When the pilot of a 60 kg flying pack stands on the ground, up to 300 N rests on each shoulder through a strap 45 mm wide, and this piece spreads it. The strap's inner face runs up the chest, over the shoulder and down the back, its two upright runs 227 mm apart, with bends of 110 mm radius in front and 50 mm behind; below its top, a sewn eye begins 54 mm down at the back and a chest strap crosses 170 mm down in front. It is worn over clothing in the open, sweat and rain included, and twenty are needed a year.

Pressure on the shoulder is what counts, so the pad is wider than the strap: 70 mm against 45, which lowers the pressure by a third at most, since the foam's edges, 12.5 mm beyond the webbing on each side, bear less than the strip under it. Closed-cell foam 12 mm thick cushions the strap's edges and doesn't soak up sweat or rain.

The blank is cut flat and bent warm over a form. Its outer face then has the strap's own bends of 110 and 50 mm, and it lies against the webbing without wrinkles when it is glued on.

At the back it ends 53 mm below the top, just before the sewn eye, so the stitches stay flat and open to inspection. In front it runs 133 mm down, over the collarbone and on to the chest, and still leaves room above the chest strap.

CAD program (FreeCAD, mm):

```python
"""Shoulder pad.

x counts across the strap from its middle, y toward the pilot's back, z up. The strap's inner face has its top at z = 83,
and its upright runs at y = -298 in front and y = -70.5 behind.
"""

import math
import FreeCAD as App
import Part
from FreeCAD import Vector

BACK_Y, CORE_T, BACK_SKIN = -44, 12, 2  # the pack's back frame: its rear face, its core and each skin; they place the strap's rear run
BACK_T = CORE_T + 2 * BACK_SKIN
FRONT_Y = BACK_Y - BACK_T
WEBBING_T = 2
ANCHOR_T = 6
ANCHOR_LIFT = 2.5
CHEST_Y = -300
SHOULDER_Z = 84
SHOULDER_RS = (110, 50)
SHOULDER_PAD = (70, 12)
SHOULDER_PAD_ZS = (-50, 30)

ANCHOR_Y = FRONT_Y - ANCHOR_LIFT
ON_FRAME = ANCHOR_Y - ANCHOR_T - WEBBING_T / 2

wide, thick = SHOULDER_PAD
front = CHEST_Y + WEBBING_T / 2 + (WEBBING_T + thick) / 2
top = SHOULDER_Z - (WEBBING_T + thick) / 2
rear = ON_FRAME - (WEBBING_T + thick) / 2


def run(aside):
    """Lines and arcs up the front, over the shoulder and down the rear, shifted outward from the middle line by aside."""
    x = -wide / 2
    y1, y2, z = front - aside, rear + aside, top + aside
    r1, r2 = (r - thick / 2 + aside for r in SHOULDER_RS)
    k = 1 - math.sqrt(0.5)
    start, end = Vector(x, y1, SHOULDER_PAD_ZS[0]), Vector(x, y2, SHOULDER_PAD_ZS[1])
    a, b, c = Vector(x, y1, z - r1), Vector(x, y1 + k * r1, z - k * r1), Vector(x, y1 + r1, z)
    d, e, f = Vector(x, y2 - r2, z), Vector(x, y2 - k * r2, z - k * r2), Vector(x, y2, z - r2)
    edges = [
        Part.makeLine(start, a),
        Part.Arc(a, b, c).toShape(),
        Part.makeLine(c, d),
        Part.Arc(d, e, f).toShape(),
        Part.makeLine(f, end),
    ]
    return edges, start, end


outer, outer_start, outer_end = run(thick / 2)
inner, inner_start, inner_end = run(-thick / 2)
section = Part.Face(Part.Wire([
    *outer,
    Part.makeLine(outer_end, inner_end),
    *reversed(inner),
    Part.makeLine(inner_start, outer_start),
]))

result = section.extrude(Vector(wide, 0, 0))
Part.show(result)
```
